We need the round work table of a tilting welding positioner, at least 350 mm across.

**Below**, from the spindle's flange: a 60 mm spigot, 5 mm high, and three M8 threads on a 102 mm circle. The spindle's bore is 45 mm, and a purge hose with a 40 mm fitting comes up through it.

**Above**: a removable chuck, 240 mm across, with a 66 mm pilot, 3 mm long. Its three M8 screws, on an 83 mm circle midway between the spindle's, reach 13 mm below the table's face. A flat ring, 120 mm across, lies on the face round the pilot.

**Work** too heavy for the chuck is bolted down with M12 T-nuts, which need 14 mm slots, also with the chuck in place.

**Current**: a brush presses on the underside between 166 and 198 mm radius and takes off 200 A.

The table carries 100 kg level, or 50 kg upright with its centre 150 mm above the face. It meets spatter and grinding dust. 300 a year.

The brush sets the diameter. Its track runs out to 198 mm radius, so the table is 400 mm across. A 350 mm table would end at 175, inside the track.

Four 14 mm slots run from 75 to 157 mm radius. Outside the chuck 37 mm of each stays open, and with the chuck off, bolts can come in to 82 mm. The slots stop 9 mm short of the track, so the brush never crosses an edge.

The thickness is 16 mm. The chuck's pilot takes 3.5 mm from above and the spindle's spigot 5.5 from below, which leaves 7. The spindle's screws are sunk 9 mm, because the chuck's ring lies over them, and also keep 7 mm under their heads. At 12 mm thick both would drop to 3. The chuck's M8 threads go right through.

It is a laser-cut disc of S235, turned on both faces so that it runs true, then slotted and drilled. It is blackened, but the track stays bare for contact. The bore is 45 mm, as in the spindle.

The part in FreeCAD (millimetres):

```python
"""Table."""

from math import cos, hypot, radians, sin
import FreeCAD as App
import Part
from FreeCAD import Vector

CLEAR = {3: 3.4, 4: 4.5, 5: 5.5, 6: 6.6, 8: 9, 10: 11}  # ISO 273 clearance holes


def polar(r, angle, centre=(0, 0)):
    return centre[0] + r * cos(radians(angle)), centre[1] + r * sin(radians(angle))


def bolt_circle(d, count, start=0, centre=(0, 0)):
    return [polar(d / 2, start + i * 360 / count, centre) for i in range(count)]


TABLE_D = 400
TABLE_T = 16
TABLE_EDGE = 0.6
BORE = 45
SLOT_W, SLOT_FROM, SLOT_TO, SLOT_EDGE = 14, 82, 150, 0.3  # for M12 T-nuts
SPIGOT_D = 60
SPIGOT_H = 5
TABLE_SCREWS = bolt_circle(102, 3)
PILOT_D = 66
PILOT_H = 3
CHUCK_SCREWS = bolt_circle(83, 3, 60)
SINK_D = 14
SINK = 9


def holes(shape, places, d, depth=TABLE_T):
    """Holes into the top of the table: blind, or right through."""
    return shape.cut([Part.makeCylinder(d / 2, depth, Vector(x, y, -depth)) for x, y in places])


def face_edges(shape):
    """Edges that lie in the top or the bottom of the table."""
    return [
        e for e in shape.Edges
        if abs(e.CenterOfMass.z) < 0.001 or abs(e.CenterOfMass.z + TABLE_T) < 0.001
    ]


table = Part.makeCylinder(TABLE_D / 2, TABLE_T, Vector(0, 0, -TABLE_T))
table = holes(table, [(0, 0)], PILOT_D, PILOT_H + 0.5)
table = table.cut(Part.makeCylinder(SPIGOT_D / 2, SPIGOT_H + 0.5, Vector(0, 0, -TABLE_T)))
table = table.makeChamfer(TABLE_EDGE, face_edges(table))
table = holes(table, [(0, 0)], BORE)

r = SLOT_W / 2
a, b = Vector(SLOT_FROM, -r, -TABLE_T), Vector(SLOT_TO, -r, -TABLE_T)
c, d = Vector(SLOT_TO, r, -TABLE_T), Vector(SLOT_FROM, r, -TABLE_T)
outline = Part.Wire([
    Part.LineSegment(a, b).toShape(),
    Part.Arc(b, Vector(SLOT_TO + r, 0, -TABLE_T), c).toShape(),
    Part.LineSegment(c, d).toShape(),
    Part.Arc(d, Vector(SLOT_FROM - r, 0, -TABLE_T), a).toShape(),
])
slot = Part.Face(outline).extrude(Vector(0, 0, TABLE_T))
table = table.cut([slot.rotated(Vector(0, 0, 0), Vector(0, 0, 1), 45 + i * 90) for i in range(4)])
# the round edges of the table are centred on its axis, those of the slots are not
slot_edges = [e for e in face_edges(table) if hypot(e.CenterOfMass.x, e.CenterOfMass.y) > BORE]
table = table.makeChamfer(SLOT_EDGE, slot_edges)

table = holes(table, TABLE_SCREWS, CLEAR[8])
table = holes(table, TABLE_SCREWS, SINK_D, SINK)
table = holes(table, CHUCK_SCREWS, 8)

result = table
Part.show(result)
```
